A toy's solar panel stands on a soft steel wire, 2 mm across, that the child bends by hand. Your part fixes the wire's root to the front of a 3 mm plastic plate; a lock nut pulls from behind.

Depths are from the plate's front. The wire passes through a 2.2 mm hole. It has an M2 x 0.4 thread up to 3.5 mm, is plain and straight to 7.5 mm, then begins its first bend. A black corrugated sleeve with a 5.4 mm bore covers it and should start against your part.

The wire yields at about 0.4 N m. It must bend in its plain length, never in the thread, where it would soon crack. A switch's flange lies 3.4 mm from the wire's axis. The part shows a little beside the black sleeve. 30,000 a year.

The thread is the wire's weak place, so the part has to shield it. It is 7 mm long: the first 3 mm are threaded M2, and the rest is a plain 2.1 mm bore that supports the wire past the thread's end. The wire can then bend only beyond that mouth, where its section is full.

A flange 6 mm across and 2.2 mm thick bears on the plastic round the 2.2 mm hole. It is wider than the sleeve's 5.4 mm bore, so the sleeve stops against it, and it stays 0.4 mm clear of the switch. The 4 mm body goes inside the sleeve, with a chamfer to lead it in.

A small round part with a fine thread is turned. Brass is drilled, tapped and parted off in one set-up, then blackened to match the sleeve. The usual free-cutting brass won't do: it holds about 3% lead, and a child can touch this part, where the United States allow a toy 0.01%. The bar must be a brass certified to that limit, though it turns more slowly.

The model, in build123d:

```python
"""Stalk ferrule."""

from build123d import *

LEAD_IN = 0.3
CORE_D = 2
FERRULE_D, FERRULE_L, FERRULE_FLANGE_D, FERRULE_FLANGE_T = 4, 7, 6, 2.2
FERRULE_BORE, FERRULE_THREAD_L = 2.1, 3  # its plain mouth makes the wire bend beyond the thread
LOW = (Align.CENTER, Align.CENTER, Align.MIN)

with BuildPart() as ferrule:
    Cylinder(FERRULE_D / 2, FERRULE_L, align=LOW)
    chamfer(ferrule.edges().sort_by(Axis.Z)[-1], LEAD_IN)
    Cylinder(FERRULE_FLANGE_D / 2, FERRULE_FLANGE_T, align=LOW)
    Hole(CORE_D / 2)  # M2
    with Locations((0, 0, FERRULE_THREAD_L)):
        Cylinder(FERRULE_BORE / 2, FERRULE_L, align=LOW, mode=Mode.SUBTRACT)

result = ferrule.part
```
